Left wall of a clockwork motor in a toy figure; 30,000 a year. Datum is the crankshaft axis, sizes as (aft, up). Your inner face is 9.7 mm from the body's middle.

Shafts: crankshaft 1.8 mm at (0, 0); 1 mm pivots at (-8, 0) and (-8, 7.2); hip pin 2 mm at (0, -14); riveted 1.4 mm tenon at (9.5, -12.4).

Two cross plates, 0.5 mm thick, each bring two 3 mm tangs to fold outside: at 13.65 aft, 6 and 18 up; at 1.5 aft, -9.1 and 9.5 up. A flange with a 0.7 x 3.3 mm slot at 5 aft lies on top, 36 up; forward of 2 aft stay below 32.7 up. The rear shell has like slots at 0 and 28.5 up, about 19.5 aft.

Leg skins rise to -15.3, 10 mm fore and aft. The hip gives 4 N; a forced key gives 10 N through the tangs. The train needs oiling once assembled.

One flat plate can place every shaft, so I stamp it from 0.5 mm galvanised strip. Holes, slots and window are punched together at the first station and the outline at the second. The 8 mm gear centre and the 7.2 mm above it therefore come from the tool, not from assembly.

Running holes are 0.1 mm over their shafts. The rivet's hole is only 0.05 mm over, because that joint is fixed. Slots for the cross plates are 0.6 x 3.1 mm, a close fit that keeps the frame square once the tangs are folded.

The plate has three tangs of its own, 3 mm wide: one on top for the flange, two aft for the shell. They do the work of screws. The lower edge rises toward the rear, clear of the swinging leg skin, and the front of the top is cut down under the flange's part. A large window in the middle lets oil reach the train.

The part in build123d (millimetres):

```python
"""Left side plate."""

import functools
import math
from build123d import *

TIN = 0.22  # tinplate of all shells and of the soles
PLATE = 0.5
PLAY = 0.1
TAB_WIDTH, TAB_FOLD, TAB_TIP, TAB_BEND, TAB_ROOT = 3, 2.5, 1.3, 0.1, 0.5
SHOULDER_D = 2
FORM_BEND = 0.4
HIP_Z = 58
ANKLE_Z = 6
CRANK_Z = 72
LINK_Y, LINK_RISE = 9.5, 1.6  # the riveted tenon stands so far aft of the hip pin, and so far above it
LINK_TENON = 1.4
LINK_EYES = (HIP_Z + LINK_RISE, ANKLE_Z + LINK_RISE)
HIP_PIN_D = 2
CRANKSHAFT_D = 1.8
BACK_Y, BRIDGE_Y = 13.4, 1.75  # the faces of back plate and bridge plate that look at each other
BACK_TANGS, BRIDGE_TANGS = (78, 90), (62.9, 81.5)
SHELL_TANGS = [(19.55, 72, 0.3), (19.25, 100.5, 0.42)]  # where the side plates meet the rear shell, and the reach through it
PIVOT_D = 1
PIVOT_HOLE = PIVOT_D + PLAY
YOKE_WEB = 104.7
YOKE_TOP = 108
YOKE_DEEP = 8
YOKE_TANG = 5
KNUCKLE_R = (SHOULDER_D + PLAY) / 2
MODULE = 0.4
PINION_TEETH = 10
THIRD_TEETH = 30
ESCAPE_Y = -MODULE * (THIRD_TEETH + PINION_TEETH) / 2
PALLET_RISE = 7.2


def rounded_polygon(corners):
    """A sketch through corners (x, y) or (x, y, radius)."""
    with BuildSketch() as sketch:
        anticlockwise = sum(a[0] * b[1] - a[1] * b[0] for a, b in zip(corners, [*corners[1:], corners[0]])) > 0
        Polygon(*[c[:2] for c in (corners if anticlockwise else corners[::-1])], align=None)
        for x, y, *radius in corners:
            if radius:
                fillet(sketch.vertices().sort_by_distance((x, y, 0))[0], radius[0])
    return sketch.sketch


def tongue_flat(reach, thick, fold, bend, k=0.5):
    """The flat length of a tongue, from its root to its tip."""
    return reach - bend + math.pi / 2 * (bend + k * thick) + fold - bend


def tongue(reach, closed=True, thick=TIN, width=TAB_WIDTH, fold=TAB_FOLD, bend=TAB_BEND, tip=TAB_TIP):
    """A tab that leaves a sheet along X. Closed, it is folded up with its inner face at reach; open, it lies flat."""
    with BuildPart() as tab:
        if closed:
            section = [(-TAB_ROOT, 0), (reach + thick, 0, bend + thick), (reach + thick, thick + fold), (reach, thick + fold), (reach, thick, bend), (-TAB_ROOT, thick)]
            extrude(Plane.XZ * rounded_polygon(section), amount=width / 2, both=True)
            fillet(tab.edges().filter_by(Axis.X).group_by(Axis.Z)[-1], tip)
        else:
            length = tongue_flat(reach, thick, fold, bend)
            extrude(rounded_polygon([(-TAB_ROOT, -width / 2), (length, -width / 2, tip), (length, width / 2, tip), (-TAB_ROOT, width / 2)]), amount=thick)
    return tab.part


def spot(x, y, angle):
    return Location((x, y, 0), (0, 0, angle))


HIP_HOLE = HIP_PIN_D + PLAY
YOKE_FACE = KNUCKLE_R + PLATE  # the rear face of the yoke's web
YOKE_ROOT = YOKE_FACE + FORM_BEND  # where its flange leaves the bend
SIDE_OUTLINE = [(-3, HIP_Z - 2.2, 2), (4, HIP_Z - 2.2, 2), (LINK_Y - 2, LINK_EYES[0] - 2.2, 2), (LINK_Y + 3, LINK_EYES[0] - 2.2, 2), (SHELL_TANGS[0][0], 67.5, 1), (SHELL_TANGS[0][0], 75.5, 0.5),
                (17, 78, 2), (17, 95, 2), (SHELL_TANGS[1][0], 97, 0.5), (SHELL_TANGS[1][0], 102.4), (YOKE_DEEP + 0.5, YOKE_TOP, 1), (YOKE_ROOT + 0.05, YOKE_TOP, 0.3),
                (YOKE_ROOT + 0.05, YOKE_WEB - 0.3, 0.3), (-2.5, YOKE_WEB - 0.3, 1), (-2.5, 86, 4), (-10.8, 82, 3), (-10.8, 69.5, 3)]
SIDE_WINDOW = [(4, 63, 2), (12, 63, 2), (16, 69, 2), (16, 72, 2), (11, 75, 2), (11, 93, 2), (15.5, 97, 2), (15.5, 100.5, 2), (8.5, 104, 2), (4, 101, 2)]  # through which the train is oiled
SIDE_HOLES = [(0, HIP_Z, HIP_HOLE), (LINK_Y, LINK_EYES[0], LINK_TENON + 0.05), (0, CRANK_Z, CRANKSHAFT_D + PLAY), (ESCAPE_Y, CRANK_Z, PIVOT_HOLE), (ESCAPE_Y, CRANK_Z + PALLET_RISE, PIVOT_HOLE)]
SIDE_SLOTS = [*((BACK_Y + PLATE / 2, z) for z in BACK_TANGS), *((BRIDGE_Y - PLATE / 2, z) for z in BRIDGE_TANGS)]
SIDE_SLOT = (PLATE + 0.1, TAB_WIDTH + 0.1, 0.05)
TANG_FOLD = 2


@functools.cache
def make_left_side_plate(closed=True):
    """X aft, Y up, Z outward from the inner face; the crankshaft axis is at (0, 72). One tang holds the shoulder yoke, whose flange lies on top, and two hold the motor in the rear shell."""
    with BuildPart() as plate:
        with BuildSketch():
            add(rounded_polygon(SIDE_OUTLINE))
            add(rounded_polygon(SIDE_WINDOW), mode=Mode.SUBTRACT)
            for y, z, diameter in SIDE_HOLES:
                with Locations((y, z)):
                    Circle(diameter / 2, mode=Mode.SUBTRACT)
            with Locations(*SIDE_SLOTS):
                RectangleRounded(*SIDE_SLOT, mode=Mode.SUBTRACT)
        extrude(amount=PLATE)
        for y, z, reach in SHELL_TANGS:
            add(Pos(y, z) * tongue(reach, closed, PLATE, fold=TANG_FOLD))
        add(spot(YOKE_TANG, YOKE_TOP, 90) * tongue(PLATE, closed, PLATE, fold=TANG_FOLD))
    return plate.part


result = make_left_side_plate()
```
